Lower half of a spraying drone's body, 400 a year. It is hosed down; aim for IP67. Millimetres from the body's centre, z = 0 at the seam, nose at −x.
- Cover outline: (−209, 0), (−192, ±62), (−137, ±78), (−87, ±128), (87, ±128), (139, ±76), (197, ±64); corner radii 30, 9, 14, 14, 9, 16. Its edge is 1.2 thick, with 4.5 of height inside for a foam seal.
- Cover screws, M4 from below, with an O-ring in each head: (−181, ±32), (±58, ±111), (176, ±40).
- Hub, for screws of the same kind: M3 threads at z −26, on a 47 circle at 0, 90, 180, 270°.
- Arm seals: 47 openings at 45°, centred on the seam.
- Boards at z −23.5: (88, ±29), (152, ±44), (−88, ±30), (−166, ±40).
- Grommets 16.5: (146, ±15). M12 sockets: (176, ±20), (176, 0), (2, −80).
- Hose-clip screws, outside: (4, 96), (−82, ±96), (91, 0), (15, −95).
- Vent patch 31 × 60: (−125, 0).
- A battery slides past at z −49.

Everything here is reached from above or below, so the shell can be moulded in one straight pull, and 400 a year with this many bosses justifies the tool. ASA stands sun and weather. The wall is 2.5 mm, the sides have 3 degrees of draft, and the belly is 42 mm deep, which leaves 7 mm to the battery.

A lip 3 mm high stands inside the cover's edge with 0.25 mm of play and carries the foam. If the round arm openings ran on into the lip, they would narrow to 46.6 mm at its top, and its eight ends would overhang by 0.2 mm and catch in a straight pull. These gaps in the lip therefore widen upward, from 47 mm at the seam to 47.2 mm at the lip's top. The soft arm seals fill the 0.3 mm that this adds on each side. Cover and hub screws sit in tapered wells that rise from the belly, so short screws do and their heads are out of harm's way. The O-rings in the heads seal the twelve holes in the wells' tops; plain screws would let water in. The boards stand on bosses 16 mm high.

The hose clips' pilot holes are blind, 9 mm deep from below, in bosses that close over them. Those five screws therefore can't leak. Ten slots, each 2 × 22 mm, breathe through the patch. Two pairs of low ribs stiffen the floor.

The model, in FreeCAD:

```python
"""Lower shell."""

import math
import FreeCAD as App
import Part
from FreeCAD import Vector

ARM_ANGLES = (45, 135, 225, 315)
M3_CLEAR, M4_CLEAR = 3.4, 4.5
SHELL_WALL = 2.5
NOSE_TIP = -209
SHELL_PLAN = [(-192, 62, 30), (-137, 78, 9), (-87, 128, 14), (87, 128, 14), (139, 76, 9), (197, 64, 16)]  # x, y, corner radius
BELLY_DEPTH, BELLY_DRAFT, BELLY_EDGE = 42, 3, 8
FLOOR = -BELLY_DEPTH + SHELL_WALL
LIP_HEIGHT = 3
LIP_INSET = 1.45
LIP_END_DRAFT = 2  # degrees, at the gaps for the arms
ARM_HOLE, ARM_FACE_AT = 47, 152
CANOPY_SCREWS = [(x, s * y) for x, y in ((-181, 32), (-58, 111), (58, 111), (176, 40)) for s in (1, -1)]
WELL_D, FOOT_WELL_D, WELL_TAPER, WELL_WALL = 9.4, 7.6, 1.5, 2
BOSS_D, BOSS_PILOT, BOSS_HEIGHT = 6.4, 2.3, 16  # for 2.9 tapping screws
BOARD_LEVEL = FLOOR + BOSS_HEIGHT
BOARD_SCREWS = [(x, s * y) for x, y in ((88, 29), (152, 44)) for s in (1, -1)]
NOSE_SCREWS = [(x, s * y) for x, y in ((-88, 30), (-166, 40)) for s in (1, -1)]
VENT_AT, VENT_SLOT, VENT_PITCH, VENT_ROWS, VENT_SIDE = -125, (2, 22), 5, 5, 15
SUPPLY_PADS = [(146, 15), (146, -15)]
BUNG_HOLE = 16.5
PUMP_SOCKET, RADAR_SOCKET, USB_PORT, TAIL_LIGHT, PORT_HOLE = (176, 20), (176, -20), (2, -80), (176, 0), 12.2
MAIN_TEE, BRANCH_TEE, FEED_BACK, FEED_SIDE, FEED_CLIP_AT = (-10, 108), (-96, 108), 100, 104, 15
TEE_D = 14
TEE_CLIP_AT = 14
TEE_PILOT = 9
P_CLIP_SCREW = 5
RIB_THICK, RIB_HEIGHT, RIB_STATIONS = 1.4, 6, (-25, 30)
HUB_TOP = 26
HUB_FOOT_CIRCLE = 23.5
HOSE_D = 8


def polar(radius, degrees):
    return radius * math.cos(math.radians(degrees)), radius * math.sin(math.radians(degrees))


def slope(degrees):
    return math.tan(math.radians(degrees))


def taper(at, z0, r0, z1, r1):
    """An upright cone."""
    return Part.makeCone(r0, r1, z1 - z0, Vector(*at, z0))


def shell_plan(inset=0.0, z=0.0):
    """The outline of the seam."""
    corners = [Vector(x, y, 0) for x, y, _ in SHELL_PLAN]
    ends = corners[1:] + [Vector(corners[-1].x, 0, 0)]
    ways = [(b - a).normalize() for a, b in zip(corners, ends)]
    normals = [Vector(-way.y, way.x, 0) for way in ways]

    # the corner between the nose's arc and the first straight side
    x, y, radius = SHELL_PLAN[0]
    nose_radius = ((x - NOSE_TIP) ** 2 + y ** 2) / (2 * (x - NOSE_TIP))
    nose = Vector(NOSE_TIP + nose_radius, 0, 0)
    start = corners[0] - normals[0] * radius - nose
    along = start.dot(ways[0])
    reach = -along - math.sqrt(along ** 2 - start.dot(start) + (nose_radius - radius) ** 2)
    centre = nose + start + ways[0] * reach
    rounds = [(centre, (centre - nose).normalize(), normals[0], radius)]

    for corner, (_, _, radius), n1, n2 in zip(corners[1:], SHELL_PLAN[1:], normals, normals[1:]):
        radius = math.copysign(radius, n2.cross(n1).z)  # negative in the hollow corners
        rounds.append((corner - (n1 + n2) * (radius / (1 + n1.dot(n2))), n1, n2, radius))

    arcs = [
        [centre + n * (radius - inset) + Vector(0, 0, z) for n in (n1, (n1 + n2).normalize(), n2)]
        for centre, n1, n2, radius in rounds
    ]
    arcs += [[Vector(p.x, -p.y, p.z) for p in reversed(arc)] for arc in reversed(arcs)]

    edges = [Part.Arc(arcs[-1][2], Vector(NOSE_TIP + inset, 0, z), arcs[0][0]).toShape()]
    for i, arc in enumerate(arcs):
        if i:
            edges.append(Part.LineSegment(arcs[i - 1][2], arc[0]).toShape())
        edges.append(Part.Arc(*arc).toShape())
    return Part.Wire(edges)


def drafted_plan(inset, z, draft):
    """The seam's outline drawn out to z, narrowing on the way."""
    return Part.makeLoft([shell_plan(inset), shell_plan(inset + abs(z) * slope(draft), z)], True, True)


def belly_form(inset=0.0):
    """The solid lower shell."""
    bottom = inset - BELLY_DEPTH
    form = drafted_plan(inset, bottom, BELLY_DRAFT)
    return form.makeFillet(BELLY_EDGE - inset, [e for e in form.Edges if abs(e.CenterOfMass.z - bottom) < 0.01])


def arm_holes():
    """Half round under the seam; above it they widen upward, so that the lip's ends don't catch in the mould."""
    r, top = ARM_HOLE / 2, 2 * LIP_HEIGHT
    brim = r + top * slope(LIP_END_DRAFT)
    x = ARM_FACE_AT - 2 - 6
    arc = Part.Arc(Vector(x, -r, 0), Vector(x, 0, -r), Vector(x, r, 0)).toShape()
    points = [Vector(x, r, 0), Vector(x, brim, top), Vector(x, -brim, top), Vector(x, -r, 0)]
    sides = [Part.LineSegment(a, b).toShape() for a, b in zip(points, points[1:])]
    hole = Part.Face(Part.Wire([arc] + sides)).extrude(Vector(12, 0, 0))
    return [hole.rotated(Vector(0, 0, 0), Vector(0, 0, 1), a) for a in ARM_ANGLES]


def well(at, top, inset=0.0, d=WELL_D):
    """The room of a screw well in the lower shell, or with inset the wall round it."""
    foot = -BELLY_DEPTH - 1
    return taper(at, foot, d / 2 + inset + (top - foot) * slope(WELL_TAPER), top - WELL_WALL + inset, d / 2 + inset)


HUB_FEET = [polar(HUB_FOOT_CIRCLE, a) for a in (0, 90, 180, 270)]
TEE_PLACES = [(MAIN_TEE, 0), (BRANCH_TEE, -90), ((BRANCH_TEE[0], -BRANCH_TEE[1]), -90)]  # the branches' stems point down
TEE_CLIPS = [App.Placement(Vector(x + TEE_CLIP_AT, y, 0), App.Rotation(Vector(0, 0, 1), 180 * (y > 0))) for (x, y), _ in TEE_PLACES]
FEED_CLIPS = [
    App.Placement(Vector(FEED_BACK, 0, 0), App.Rotation(Vector(0, 0, 1), 90)),
    App.Placement(Vector(FEED_CLIP_AT, -FEED_SIDE, 0), App.Rotation()),
]
TEE_SCREWS = [tuple(clip.multVec(Vector(0, d / 2 + P_CLIP_SCREW, 0)))[:2] for clips, d in ((TEE_CLIPS, TEE_D), (FEED_CLIPS, HOSE_D)) for clip in clips]


def wells(inset=0.0):
    return [well(at, 0, inset) for at in CANOPY_SCREWS] + [well(at, -HUB_TOP, inset, FOOT_WELL_D) for at in HUB_FEET]


def tee_pilots():
    """Blind holes from below, so that the clips' screws don't pierce the body."""
    return [taper(at, -BELLY_DEPTH, BOSS_PILOT / 2 + 0.04, TEE_PILOT - BELLY_DEPTH, BOSS_PILOT / 2 - 0.06) for at in TEE_SCREWS]


def seam_step(inset, height, inner):
    """The lip, a rim that stands on the seam."""
    rim = drafted_plan(inset, height, 1)
    return rim.cut(Part.Face(shell_plan(inner)).extrude(Vector(0, 0, height)))


def rib(x, y):
    """A floor rib, drafted by a degree."""
    height = RIB_HEIGHT + 1
    sections = []
    for z, inset in ((FLOOR - 1, 0), (FLOOR - 1 + height, height * slope(1))):
        a, b = RIB_THICK / 2 - inset, 90 / 2 - inset
        sections.append(Part.makePolygon([Vector(x + i * a, y + j * b, z) for i, j in ((-1, -1), (1, -1), (1, 1), (-1, 1), (-1, -1))]))
    return Part.makeLoft(sections, True, True)


def vent_slot(x, y):
    """A slot along y, through the floor."""
    r = VENT_SLOT[0] / 2
    end = VENT_SLOT[1] / 2 - r
    z = -BELLY_DEPTH
    a, b = Vector(x + r, y - end, z), Vector(x + r, y + end, z)
    c, d = Vector(x - r, y + end, z), Vector(x - r, y - end, z)
    outline = Part.Wire([
        Part.LineSegment(a, b).toShape(),
        Part.Arc(b, Vector(x, y + end + r, z), c).toShape(),
        Part.LineSegment(c, d).toShape(),
        Part.Arc(d, Vector(x, y - end - r, z), a).toShape(),
    ])
    return Part.Face(outline).extrude(Vector(0, 0, BELLY_DEPTH))


def make_lower_shell():
    fittings = wells(WELL_WALL)
    fittings += [taper(at, FLOOR - 1, BOSS_D / 2 + 0.3, BOARD_LEVEL, BOSS_D / 2) for at in BOARD_SCREWS + NOSE_SCREWS]
    fittings += [taper(at, FLOOR - 1, BOSS_D / 2 + 0.2, TEE_PILOT + 2 - BELLY_DEPTH, BOSS_D / 2) for at in TEE_SCREWS]
    fittings += [rib(x, side * 90) for x in RIB_STATIONS for side in (1, -1)]

    shell = belly_form().cut(belly_form(SHELL_WALL).cut(fittings))
    shell = shell.fuse(seam_step(LIP_INSET, LIP_HEIGHT, SHELL_WALL)).removeSplitter()
    shell = shell.cut(wells() + arm_holes() + tee_pilots())
    shell = shell.cut([taper(at, BOARD_LEVEL - (BOSS_HEIGHT - 3), BOSS_PILOT / 2 - 0.12, BOARD_LEVEL, BOSS_PILOT / 2) for at in BOARD_SCREWS + NOSE_SCREWS])

    holes = []
    for places, d in ((CANOPY_SCREWS, M4_CLEAR), (HUB_FEET, M3_CLEAR), (SUPPLY_PADS, BUNG_HOLE), ([PUMP_SOCKET, RADAR_SOCKET, USB_PORT, TAIL_LIGHT], PORT_HOLE)):
        holes += [Part.makeCylinder(d / 2, BELLY_DEPTH, Vector(*at, -BELLY_DEPTH)) for at in places]
    for side in (VENT_SIDE, -VENT_SIDE):
        holes += [vent_slot(VENT_AT + (i - (VENT_ROWS - 1) / 2) * VENT_PITCH, side) for i in range(VENT_ROWS)]
    return shell.cut(holes).removeSplitter()


result = make_lower_shell()
Part.show(result)
```
